Closes one end of a magnet rotor and gives a place to correct its balance.

- Datum: end face of the magnet stack z = 0, outward positive.
- Stack: steel hub 94 mm outside; magnets on it reach 104 mm.
- Shaft: 60.07 mm, pressed in. A 66 mm collar stands at z = 10 at one end, a circlip at z = 10.2 at the other.
- A glass band 0.5 mm thick is wound over the magnets and needs 5 mm of support beyond them.
- The stator's bore around it is 107 mm.
- The rotor weighs about 24 kg and turns at 1,650 rpm.
- About 100 °C, enclosed.
- 400 a year; the same piece must serve at both ends.

This plate touches the magnets' ends, so ordinary steel would short part of their flux. Stainless 303 doesn't, and it turns well from tube.

The outside is 104 mm, flush with the magnets, so the band runs on over it without a step. The thickness of 10 mm fills the space to the collar or circlip and gives the band its 5 mm of support.

Twelve flat pockets, 6 mm across and 5 mm deep, lie on an 86 mm circle in the outer face. They hold balancing putty. Each takes 0.14 cm³, perhaps 0.3 g, which corrects 0.3 × 43 = 13 g mm. That only trims: at 1,650 rpm a usual grade of 2.5 mm/s allows this rotor about 350 g mm. A larger error has to be drilled out of the plate, where 5 mm of metal remains under the pockets.

The plate has no keyway; the press fit holds it.

CAD program (build123d, mm):

```python
"""Balance plate."""

import math
from build123d import *

HUB_OUT = 94.0
MAGNET_T = 5.0
MAGNET_OUT = HUB_OUT + 2 * MAGNET_T
ROTOR_BORE = 60.0
PLATE_T, BALANCE_PCD, BALANCE_HOLES, BALANCE_HOLE_D, BALANCE_DEPTH = 10.0, 86.0, 12, 6.0, 5.0
PLATE_OUTSIDE = [(MAGNET_OUT, 0, 0.5), (MAGNET_OUT, PLATE_T, 0.5)]
PLATE_BORE = [(ROTOR_BORE, 0, 1), (ROTOR_BORE, PLATE_T, 1)]
DOWN = (Align.CENTER, Align.CENTER, Align.MAX)


def polar(radius, degrees):
    return radius * math.cos(math.radians(degrees)), radius * math.sin(math.radians(degrees))


def bolt_circle(diameter, count, start=0):
    return [polar(diameter / 2, start + k * 360 / count) for k in range(count)]


def chamfered(outline):
    """A closed outline as (diameter, z), its chamfers cut."""
    points = []
    for k, (d, z, *chamfer_size) in enumerate(outline):
        if not chamfer_size:
            points.append((d, z))
            continue
        for other in (outline[k - 1], outline[(k + 1) % len(outline)]):
            share = chamfer_size[0] / math.hypot((other[0] - d) / 2, other[1] - z)
            points.append((d + (other[0] - d) * share, z + (other[1] - z) * share))
    return points


def half_section(outside, bore=None):
    """The half section between an outside and a bore, both listed from front to rear."""
    bore = bore or [(0, outside[0][1]), (0, outside[-1][1])]
    with BuildSketch(Plane.XZ) as section:
        with BuildLine():
            Polyline([(d / 2, z) for d, z in chamfered(outside + bore[::-1])], close=True)
        make_face()
    return section.sketch


def on_face(points, z, way=1):
    return [Location(Plane((x, y, z), x_dir=(1, 0, 0), z_dir=(0, 0, way))) for x, y in points]


with BuildPart() as plate:
    revolve(half_section(PLATE_OUTSIDE, PLATE_BORE), Axis.Z)
    with Locations(on_face(bolt_circle(BALANCE_PCD, BALANCE_HOLES), PLATE_T)):  # pockets for balancing putty
        Cylinder(BALANCE_HOLE_D / 2, BALANCE_DEPTH, align=DOWN, mode=Mode.SUBTRACT)

result = plate.part
```
